- Closes the hose end of a valve chamber in a pool cleaner, holds the pipe that passes through it, and lets water pulse past that pipe.
- Datum: the chamber's end face, heights toward the hose.
- Chamber: 48 mm outside; internal thread 43 by 3 over 12 mm below the datum.
- Pipe: 26.9 mm diameter here. Four pins, 34.4 mm across and 1.6 mm thick, must be stopped at 1.5 mm. Outside the pipe keep at least 140 mm² open.
- Lock ring around it: 48.4 mm bore with 12 round keys, radius 1.2 on 24.5 mm radius. Three catches reach in to 46.7 mm diameter, up to 1.3 mm high, and need something to hook under.
- Body: a shoulder at 5 mm, open inside 45.4 mm diameter.
- Loads: 31 N from the pins, and about 106 N from the whole cartridge against the shoulder.
- Turned by hand. 60,000 a year.

The pins need a stop and the water a way round them, so the nut ends in a 2.5 mm flange with a 30.8 mm hole. Around the pipe that leaves π(15.4² − 13.45²) = 177 mm², or about 164 less the pins.

Below the flange is a threaded skirt, 43 by 3. Two of its turns engage, over about 170 mm², so 31 N means 0.2 MPa.

The head is 47.9 mm across, with 12 round flutes for the lock ring's keys. Under it a neck of 46 mm, 1.4 mm high, gives the catches their ledge. The top stands at 4 mm, 1 mm short of the shoulder, so the cartridge can overtravel while it is pushed home. The head then bears on about 91 mm², less the flutes: 106 N makes 1.2 MPa.

It is moulded in PP. Two jaws form the thread and the neck, so neither has to be forced off the tool.

The model, in build123d:

```python
"""Cartridge nut. Stations run toward the hose, with the chamber's end face at 231; the solid's origin is at the skirt's foot, 12 mm below that face."""

import math
from build123d import *

CORE_DRAFT = 0.6
PITCH, THREAD_DEPTH, THREAD_BASE, THREAD_CREST, THREAD_PLAY = 3, 0.8, 1.9, 0.7, 0.15
SHOULDER = 236
CHAMBER_TOP = 231
CHAMBER_R = 24
OVERTRAVEL = 1
CARTRIDGE_THREAD, CARTRIDGE_THREAD_L, CARTRIDGE_THREAD_AT = 43, 12, 2.4
NUT_FLANGE_T, NUT_HOLE_R = 2.5, 15.4
KEYS = 12
SPLINE_R = 1.4
SPLINE_DEPTH = 0.9
SPLINE_L = 4
CATCH_H = 1.4
PIN_R = 17.2
NUT_FROM = CHAMBER_TOP - CARTRIDGE_THREAD_L
NUT_TOP = SHOULDER - OVERTRAVEL
PIN_TOP = NUT_TOP - NUT_FLANGE_T


def slope(degrees):
    return math.tan(math.radians(degrees))


def outline(points, plane=Plane.XY, round_by=0):
    with BuildSketch(plane) as sketch:
        with BuildLine():
            Polyline(*points, close=True)
        make_face()
        if round_by:
            fillet(sketch.vertices(), round_by)
    return sketch.sketch


def lathe(points, origin=0):
    """A half section from (radius, station) points, for a piece whose origin lies at that station; a third number rounds that corner."""
    with BuildSketch(Plane.XZ) as section:
        add(outline([(r, z - origin) for r, z, *_ in points]))
        for r, z, radius in (point for point in points if len(point) == 3):
            fillet(section.vertices().sort_by_distance((r, z - origin, 0))[0], radius)
    return section.sketch


def thread(major, start, turns, inside=False):
    """The ridge of a right-hand thread, turn by turn; its middle starts on +x at that height."""
    way = -1 if inside else 1
    root = major / 2 + (THREAD_PLAY if inside else -THREAD_DEPTH)
    crest, sunk, wide = root + way * THREAD_DEPTH, root - way * THREAD_DEPTH / 2, THREAD_BASE + (THREAD_BASE - THREAD_CREST) / 2
    with BuildPart() as turn:
        sweep(lathe([(sunk, -wide / 2), (crest, -THREAD_CREST / 2), (crest, THREAD_CREST / 2), (sunk, wide / 2)]), Edge.make_helix(PITCH, PITCH, root), is_frenet=True)
    return [Pos(Z=start + k * PITCH) * turn.part for k in range(turns)]


def splines(count, top, length, play=0.0):
    """Round flutes down the rim of the nut's head; less the play, the keys that lie in them."""
    with BuildPart() as flutes:
        with Locations((0, 0, top)):
            with PolarLocations(CHAMBER_R + SPLINE_R - SPLINE_DEPTH, count, 180 / KEYS):
                Cone(SPLINE_R - play - length * slope(CORE_DRAFT), SPLINE_R - play, length - play, align=(Align.CENTER, Align.CENTER, Align.MAX))
    return flutes.part


root, head, neck, catch_top = CARTRIDGE_THREAD / 2 - THREAD_DEPTH, CHAMBER_R - 0.05, CHAMBER_R - SPLINE_DEPTH - 0.1, CHAMBER_TOP + CATCH_H
with BuildPart() as nut:
    revolve(lathe([(PIN_R + 1.3, NUT_FROM), (PIN_R + 0.75, NUT_FROM + 1), (PIN_R + 0.5, PIN_TOP, 0.7), (NUT_HOLE_R, PIN_TOP), (NUT_HOLE_R + 0.1, NUT_TOP), (head - 0.6, NUT_TOP),
                   (head - 0.03, NUT_TOP - 1), (head, catch_top), (neck, catch_top), (neck, CHAMBER_TOP), (root, CHAMBER_TOP, 0.6), (root, NUT_FROM + 0.6), (root - 0.6, NUT_FROM)], NUT_FROM), Axis.Z)
    add(thread(CARTRIDGE_THREAD, CARTRIDGE_THREAD_AT, 3))
    add(splines(KEYS, NUT_TOP - NUT_FROM, SPLINE_L), mode=Mode.SUBTRACT)

result = nut.part
```
